- The ring by which a photographer closes the iris at the finder, through 84°.
- Datum: the rear face of a flange on the aluminium housing; angles from the index.
- Housing: 38.95 mm diameter behind the flange. Flange: 48 mm across, 2 mm thick.
- A 53 mm barrel ends 7.2 mm behind. A wave washer, 45.7 by 48.2 mm, lies on it and needs its other seat 6.3 mm behind to give 13 N.
- A driving screw head, 2.6 mm across, stands out to 21.6 mm radius at 0°, 3.8 mm behind. The ring slides on over it from behind.
- An M1.6 x 4 stop screw at 134°, 21.4 mm radius, has its head ahead of the datum, in a gap milled through the flange. The gap's end stops it there with the iris open; a screw head on the ring ahead stops it as the iris closes, at most 84° on.
- Another ring, 48 mm across, starts 2.2 mm ahead.
- At most 65 mm across; 0.3 N m at the stop.
- Quantity: 5,000 a year.

The washer pushes this ring forward against the flange, so a 6.3 mm web lies between two faces: the washer's seat and the flange face. With friction of 0.15 on both, 13 N at about 22 mm radius gives 0.09 N m, enough to hold the iris where it is left.

The ring is turned from aluminium 6061-T6 with a 39 mm bore on the housing. A keyway 2.7 mm wide runs its whole length, so that it can slide over the driving screw. The stop screw's hole is tapped right through the web.

At the front a 48.5 mm recess surrounds the flange and overlaps the next ring by 0.5 mm, which hides the stops and keeps coarse dirt out. The outside cones down to 49.4 mm there, leaving a lip of only 0.45 mm, so it needs light cuts.

The rim has 186 hobbed teeth and is 56.4 mm across, larger than the ring in front, so a finger finds it.

The model, in FreeCAD:

```python
"""Stop-down ring, drawn forward from its rear face, which lies 7 mm behind the datum.

Names in _Z are heights in the lens, where the datum is at 78.3.
"""

import FreeCAD as App
import Part
from FreeCAD import Vector
from math import cos, radians, sin

PLAY = 0.05  # at each side of the driving screw's head
EDGE = 0.3
SCREW = 1.6
KNURL_MODULE = 0.3
HOUSING_D = 39
RIB_Z = 78.3
COUPLING_ANGLE = 0
COUPLING_D = 2.6
RING_KEYWAY_R = 21.3
STOP_RING_Z, STOP_KNURL_Z, STOP_CONE_Z, STOP_TOP_Z, STOP_TEETH = 71.3, 75.3, 76, 81, 186
STOP_TOP_D, STOP_RECESS, WASHER_SEAT_Z = 49.4, 48.5, 72
STOP_R = 21.4
IRIS_STOP_ANGLE = 134

SEAT_EDGE, TOP_EDGE = 0.15, 0.1  # smaller breaks on the short edges of the recesses

ORIGIN, AXIS = Vector(0, 0, 0), Vector(0, 0, 1)


def polar(r, angle):
    return Vector(r * cos(radians(angle)), r * sin(radians(angle)), 0)


def knurl_d(teeth):
    return KNURL_MODULE * (teeth + 2)


def polygon_face(points):
    return Part.Face(Part.makePolygon(points + points[:1]))


STOP_D = knurl_d(STOP_TEETH)
LENGTH = STOP_TOP_Z - STOP_RING_Z
SEAT, RIB = WASHER_SEAT_Z - STOP_RING_Z, RIB_Z - STOP_RING_Z

# half section, with its square edges broken
section = [
    (STOP_D / 2 - EDGE, 0),
    (STOP_D / 2, EDGE),
    (STOP_D / 2, STOP_KNURL_Z - STOP_RING_Z),
    (STOP_D / 2 - 0.75, STOP_CONE_Z - STOP_RING_Z),
    (STOP_TOP_D / 2, LENGTH),
    (STOP_RECESS / 2 + TOP_EDGE, LENGTH),
    (STOP_RECESS / 2, LENGTH - TOP_EDGE),
    (STOP_RECESS / 2, RIB),
    (HOUSING_D / 2 + EDGE, RIB),
    (HOUSING_D / 2, RIB - EDGE),
    (HOUSING_D / 2, SEAT + EDGE),
    (HOUSING_D / 2 + EDGE, SEAT),
    (STOP_RECESS / 2, SEAT),
    (STOP_RECESS / 2, SEAT_EDGE),
    (STOP_RECESS / 2 + SEAT_EDGE, 0),
]


def knurl(teeth, height):
    tip, root = knurl_d(teeth) / 2 + 0.1, knurl_d(teeth) / 2 - 2.25 * KNURL_MODULE
    points = [polar(r, (k + f) * 360 / teeth) for k in range(teeth) for r, f in ((tip, 0), (root, 0.38), (root, 0.62))]
    return polygon_face(points).extrude(Vector(0, 0, height))


# keyway over the coupling screw, open to the bore
keyway_d = COUPLING_D + 2 * PLAY
a, b = Vector(0, -keyway_d / 2, 0), Vector(RING_KEYWAY_R, -keyway_d / 2, 0)
c, d = Vector(RING_KEYWAY_R, keyway_d / 2, 0), Vector(0, keyway_d / 2, 0)
keyway_end = Part.Arc(b, Vector(RING_KEYWAY_R + keyway_d / 2, 0, 0), c)
keyway_wire = Part.Wire([
    Part.LineSegment(a, b).toShape(),
    keyway_end.toShape(),
    Part.LineSegment(c, d).toShape(),
    Part.LineSegment(d, a).toShape(),
])
keyway = Part.Face(keyway_wire).extrude(Vector(0, 0, LENGTH))
keyway.rotate(ORIGIN, AXIS, COUPLING_ANGLE)

stop_screw = Part.makeCylinder(SCREW / 2, LENGTH, polar(STOP_R, IRIS_STOP_ANGLE))

# the section starts half a tooth round, so that the seam falls in a gap of the knurl
profile = polygon_face([Vector(x, 0, z) for x, z in section])
profile.rotate(ORIGIN, AXIS, 180 / STOP_TEETH)
ring = profile.revolve(ORIGIN, AXIS, 360)

result = ring.common(knurl(STOP_TEETH, LENGTH)).cut(keyway).cut(stop_screw)
Part.show(result)
```
